This part shields the belt drive on the flat cheek of a welding robot's forearm from spatter, dust and knocks against fixtures, over a 1 mm foam gasket. Measured from the wrist axis along the cheek, it houses a reducer flange 100 mm wide and 10 high at 0, pulleys up to 52 mm wide at 0 and 174.8 that reach 30 mm above the cheek with their screws, and a motor plate 63 mm wide and 5 thick from 116 to 319, which shifts by 2 mm to tension the belt. M5 threads, 12 mm deep, wait at 60 (±46), 170 (±47) and 238 (±42); the cover comes off for belt service, should add little weight to the arm, and is needed 600 times a year.

Knocks rule out thin sheet, and 600 a year won't pay for a die-casting tool. So the cover is sand-cast in A356 over one core, with 5 mm walls and 1.2° of draft.

Its outline follows the drive: a half round of 56 mm radius about the wrist axis, narrowing to 84 mm at the far end, 388 mm long in all. It stands 37 mm high, which with the gasket leaves 3 mm over the pulley screws. The crown's edge is rounded by 12 mm, so that it glances off a fixture.

Six pillars, grown into the side walls, carry the screws. Their seats lie 19 mm above the joint, deep in wells where blows don't reach the heads.

The joint face is milled for the gasket, and a recess 103 mm wide and 11 deep is bored in it to clear the reducer's flange.

The part in CadQuery (millimetres):

```python
"""Belt cover. The wrist axis runs along y through x = -600, z = 0, and the brief's distances from it count toward +x.
The joint face lies at y = 74, and the crown faces +y."""

import math
import cadquery as cq

FOREARM_LENGTH = 600
DRAFT = 1.2
STOCK = 3
CLEARANCE = {3: 3.4, 4: 4.5, 5: 5.5, 6: 6.6, 8: 9, 10: 11, 12: 13.5, 16: 18}
COUNTERBORE = {4: 8, 5: 10, 6: 11, 8: 15, 10: 18, 12: 20}

PITCH_FLANGE_D, PITCH_FLANGE_T = 100, 10
COVER_WALL = 5
FAR_FACE = 74
BELT_COVER_H, BELT_COVER_SEAT = 37, 19
BELT_COVER_SCREWS = [(x, s * z) for x, z in ((-540, 46), (-430, 47), (-362, 42)) for s in (-1, 1)]


def near(y):
    """Looks to -y; its coordinates are x and z."""
    return cq.Workplane("XZ", origin=(0, y, 0))


def far(y):
    """Looks to +y; its coordinates are x and -z."""
    return cq.Workplane(cq.Plane((0, y, 0), (1, 0, 0), (0, 1, 0)))


def belt_cover_outline(y):
    """A round end about the wrist axis, and flanks that bend at x = -420 toward a narrower end at x = -268."""
    slope = math.atan2(56 - 42, 420 - 268)
    bend = 200 * math.tan(slope / 2)
    nose = 16 * math.tan((math.pi / 2 - slope) / 2)
    bend_x, bend_y = -420 + bend * math.cos(slope), 56 - bend * math.sin(slope)
    nose_x, nose_y = -268 - nose * math.cos(slope), 42 + nose * math.sin(slope)
    return (
        far(y)
        .moveTo(-FOREARM_LENGTH, -56)
        .lineTo(-420 - bend, -56)
        .tangentArcPoint((bend_x, -bend_y), relative=False)
        .lineTo(nose_x, -nose_y)
        .tangentArcPoint((-268, -42 + nose), relative=False)
        .lineTo(-268, 42 - nose)
        .tangentArcPoint((nose_x, nose_y), relative=False)
        .lineTo(bend_x, bend_y)
        .tangentArcPoint((-420 - bend, 56), relative=False)
        .lineTo(-FOREARM_LENGTH, 56)
        .threePointArc((-656, 0), (-FOREARM_LENGTH, -56))
        .close()
    )


rim = FAR_FACE - STOCK
depth = BELT_COVER_H + STOCK

skin = belt_cover_outline(rim).extrude(depth, taper=DRAFT).faces(">Y").edges().fillet(12)

room = (
    belt_cover_outline(rim - 1)
    .offset2D(-COVER_WALL)
    .extrude(depth + 1 - COVER_WALL, taper=DRAFT)
    .faces(">Y").edges().fillet(7)
)

# Screw lands stay solid within the room
for x, z in BELT_COVER_SCREWS:
    land = (
        near(rim + depth)
        .center(x, z * 1.25)
        .slot2D(abs(z) / 2 + 18, 18, 90)
        .extrude(depth + 2, taper=DRAFT)
    )
    room = room.cut(land)

cover = skin.cut(room)

# Joint face
cover = cover.cut(near(FAR_FACE).center(-450, 0).rect(600, 300).extrude(STOCK + 1))

# Screw holes
cover = (
    cover.copyWorkplane(far(FAR_FACE + BELT_COVER_H + 1))
    .pushPoints(BELT_COVER_SCREWS)
    .cboreHole(CLEARANCE[5], COUNTERBORE[5], BELT_COVER_H - BELT_COVER_SEAT + 1)
)

# Recess for the J5 reducer
recess = (
    far(FAR_FACE - 1)
    .center(-FOREARM_LENGTH, 0)
    .circle((PITCH_FLANGE_D + 3) / 2)
    .extrude(PITCH_FLANGE_T + 1 + 1)
)

result = cover.cut(recess)
```
